A robot joint motor has its magnets running round a fixed, wound core. This part is one sheet of that core; 70 of them make 25 mm. The motor's axis is the datum.

- Magnets: 28 poles with their inner faces at radius 30.5 mm, field alternating at up to 168 Hz. Leave about 0.5 mm of running gap.
- Support: an aluminium tube 28.92 mm across, with a flat 13.92 mm from the axis at +y.
- Winding: 24 coils, each reaching 2.1 mm either side of its tooth's centre line, between radii 20.8 and 28.5 mm. They are wound in place by a needle from outside, over 0.1 mm of insulation.
- Each tooth carries about 83 µWb at peak.
- A coil sheds 2.8 W on average, and 6 W while its phase holds the crest of the current. This must reach the tube.
- Torque on the core is 2.68 N m at most.
- Keep it light.
- Needed: 105,000 a year.

At 105,000 a year a progressive die pays, and every opening comes with the stroke. The sheet is 0.35 mm M270-35A, thin enough to keep eddy losses low at 168 Hz.

The rim is 60 mm across, for a 0.5 mm gap. Teeth are 2.1 mm wide: 83 µWb over 2.1 × 24.5 mm of steel is 1.6 T, hard-worked but leaving the slot to copper. Behind the slots the yoke is 1.45 mm at its thinnest and carries half that flux at 1.2 T. Slot mouths of 1.8 mm let the needle in.

Inside the yoke little flux flows, so 24 windows lighten the core by about 50 g. Between them a 1.2 mm spoke stands under each tooth. At 25 W/mK, 6 W along 3.7 mm of spoke costs about 30 K. The bore is 29 mm with a flat at 14 mm, which leaves a film for adhesive and sets the angle of every sheet.

The model, in build123d:

```python
"""Lamination."""

import math
from build123d import *

STATOR_D, STATOR_BORE = 60, 29
SHEET = 0.35
SLOTS = 24
SLOT_PITCH = 360 / SLOTS
TOOTH_W, ROOT_R, SHOE_R, TIP_R, SLOT_MOUTH, SLOT_CORNER = 2.1, 20.6, 28.7, 29.3, 1.8, 0.3
WINDOW_INNER_R, WINDOW_OUTER_R, WINDOW_CORNER = 15.5, 19.2, 0.8
SPOKE_W = 1.2  # a spoke under each tooth leads its coil's heat to the tube
FLAT_AT = 14  # the flat that clocks the core and carries its torque


def polar(radius, angle, side=0.0):
    """The point at that radius and angle, moved anticlockwise square to the radius by side."""
    c, s = math.cos(math.radians(angle)), math.sin(math.radians(angle))
    return radius * c - side * s, radius * s + side * c


def rounded_outline(corners):
    """A face from (x, y, corner radius) points."""
    with BuildSketch() as outline:
        Polygon(*[corner[:2] for corner in corners], align=None)
        for x, y, radius in corners:
            fillet(outline.vertices().sort_by_distance((x, y, 0))[0], radius)
    return outline.sketch


def slot_corners():
    """A winding slot along +x, between parallel teeth; its mouth runs out past the rim."""
    side = [polar(ROOT_R, -SLOT_PITCH / 2, TOOTH_W / 2), polar(SHOE_R, -SLOT_PITCH / 2, TOOTH_W / 2),
            (TIP_R, -SLOT_MOUTH / 2), (STATOR_D / 2 + 1, -SLOT_MOUTH / 2)]
    return [(x, y, SLOT_CORNER) for x, y in side + [(x, -y) for x, y in reversed(side)]]


def window_corners():
    """A lightening window along +x, under a slot and between two spokes."""
    side = [polar(radius, -SLOT_PITCH / 2, SPOKE_W / 2) for radius in (WINDOW_INNER_R, WINDOW_OUTER_R)]
    return [(x, y, WINDOW_CORNER) for x, y in side + [(x, -y) for x, y in reversed(side)]]


slot, window = rounded_outline(slot_corners()), rounded_outline(window_corners())
with BuildPart() as lamination:
    with BuildSketch():
        Circle(STATOR_D / 2)
        with PolarLocations(0, SLOTS, SLOT_PITCH / 2):
            add(slot, mode=Mode.SUBTRACT)
            add(window, mode=Mode.SUBTRACT)
    extrude(amount=SHEET)
    with BuildSketch():
        Circle(STATOR_BORE / 2)
        split(bisect_by=Plane.XZ.offset(-FLAT_AT))
    extrude(amount=SHEET, mode=Mode.SUBTRACT)

result = lamination.part
```
